Where a robot's harness leaves the swivel, this part holds it in three clips, each fixed by one M6 screw. Count from the swivel axis at the height of the mounting pad, x forward and y left. The pad has M8 threads at (56, -142) and (56, -172) and ends at x = 36; behind it is air. A clip for the 35 mm trunk lies flat at (-95, -160), its screw 27.5 mm to the left. A 15 mm branch leaves at (-200, -126), with its screw at (-190, -112). The third clip, for 32 mm, stands upright on the plane y = -268 at x = -160, 50 mm up, with its screw at x = -174, 72 mm up. There the harness starts its loop to the lower arm. A mechanic may tug any clip with 100 N. The hall is damp; make 400 a year.

Two clips lie flat and one stands upright, so one sheet with one bend carries all three. It is laser-cut from 6 mm S235 and powder-coated.

The thickness comes from the screws: 6 mm gives an M6 six turns of thread, so the clips need no nuts behind. It is also stiff enough. A 100 N tug at the branch's clip, 236 mm behind the pad's edge, bends the 90 mm wide tray by only 1.3 mm, and stresses it to 44 MPa.

The upright leg is 50 mm wide and 84 high, bent with an 8 mm inside radius, and its outer face lies on the plane asked for. The tray narrows toward it and has rounded outer corners beside the cables. Two 9 mm holes, 30 mm apart, take the M8 screws and stop the tray from turning on the pad.

CAD program (OpenSCAD, mm):

```openscad
// Cable bracket.

$fn = 96;
eps = 0.01;

CLEARANCE = 9;  // M8
CLIP_THREAD = 6;
CLIP_LEG = 10;
SWIVEL_CLIP = 35;
TRUNK_CLIP = 32;
BRANCH_CLIP = 15;
HEAD_BRACKET_HOLES = [[56, -142], [56, -172]];
ARM_PAD = -262;
BRACKET = 6;
BEND_RADIUS = 8;  // inside
BRACKET_BEND = BRACKET + BEND_RADIUS;
TRUNK_Y = ARM_PAD - BRACKET;  // the clips along the lower arm stand on this plane
HEAD_CLIP = [-95, -160, BRACKET];
HEAD_BRANCH_CLIP = [-200, -126, BRACKET];
SHOULDER_CLIP = [-160, TRUNK_Y, 50];
FOLD_Y = TRUNK_Y + BRACKET_BEND;
FOLD_X = [-185, -135];
FLAP_TOP = BRACKET_BEND + 70;

function unit(v) = v / norm(v);

// The points of a corner at p, rounded by r, between the corners before and after it.
function corner(before, p, after, r) =
    let (
        u = unit(p - before),
        v = unit(after - p),
        turn = atan2(cross(u, v), u * v),
        side = sign(turn),
        centre = p - u * r * tan(abs(turn) / 2) + side * r * [-u[1], u[0]],
        start = atan2(u[1], u[0]) - 90 * side,
        steps = ceil($fn * abs(turn) / 360)
    )
    [for (i = [0 : steps]) centre + r * [cos(start + turn * i / steps), sin(start + turn * i / steps)]];

function xy(p) = [p[0], p[1]];

// A closed outline; a third number rounds that corner.
module outline(points) {
    n = len(points);
    polygon([
        for (i = [0 : n - 1])
            let (p = points[i])
            each len(p) == 3
                ? corner(xy(points[(i + n - 1) % n]), xy(p), xy(points[(i + 1) % n]), p[2])
                : [p]
    ]);
}

// The screw hole of a clip for a bundle of diameter d; the screw stands off along across.
module clip_hole(place, across, d, turn = [0, 0, 0]) {
    translate(place + unit(across) * (d / 2 + CLIP_LEG))
        rotate(turn)
            translate([0, 0, -BRACKET - eps])
                cylinder(d = CLIP_THREAD, h = BRACKET + 2 * eps);
}

module tray() {
    linear_extrude(BRACKET)
        difference() {
            outline([
                [-215, -150, 20], [-185, -190, 20],
                [FOLD_X[0], FOLD_Y], [FOLD_X[1], FOLD_Y],
                [-135, -240], [-85, -190, 30],
                [80, -190, 10], [80, -100, 10], [-215, -100, 10]
            ]);
            for (spot = HEAD_BRACKET_HOLES)
                translate(spot) circle(d = CLEARANCE);
        }
}

// The leg bent square, up from the fold, with its bend.
module flap() {
    lap = 1;  // into the tray
    intersection() {
        translate([FOLD_X[0] - 1, 0, 0])
            rotate([90, 0, 90])
                linear_extrude(FOLD_X[1] - FOLD_X[0] + 2)
                    outline([
                        [FOLD_Y + lap, 0], [FOLD_Y + lap, BRACKET],
                        [ARM_PAD, BRACKET, BEND_RADIUS],
                        [ARM_PAD, FLAP_TOP + 1], [TRUNK_Y, FLAP_TOP + 1],
                        [TRUNK_Y, 0, BRACKET_BEND]
                    ]);
        translate([0, FOLD_Y + lap + 1, 0])
            rotate([90, 0, 0])
                linear_extrude(BRACKET_BEND + lap + 2)
                    outline([
                        [FOLD_X[0], -1], [FOLD_X[1], -1],
                        [FOLD_X[1], FLAP_TOP, 8], [FOLD_X[0], FLAP_TOP, 8]
                    ]);
    }
}

difference() {
    union() {
        tray();
        flap();
    }
    clip_hole(HEAD_CLIP, [0, 1, 0], SWIVEL_CLIP);
    clip_hole(HEAD_BRANCH_CLIP, [3, 4, 0], BRANCH_CLIP);
    clip_hole(SHOULDER_CLIP, [-2, 0, 3], TRUNK_CLIP, [90, 0, 0]);
}
```
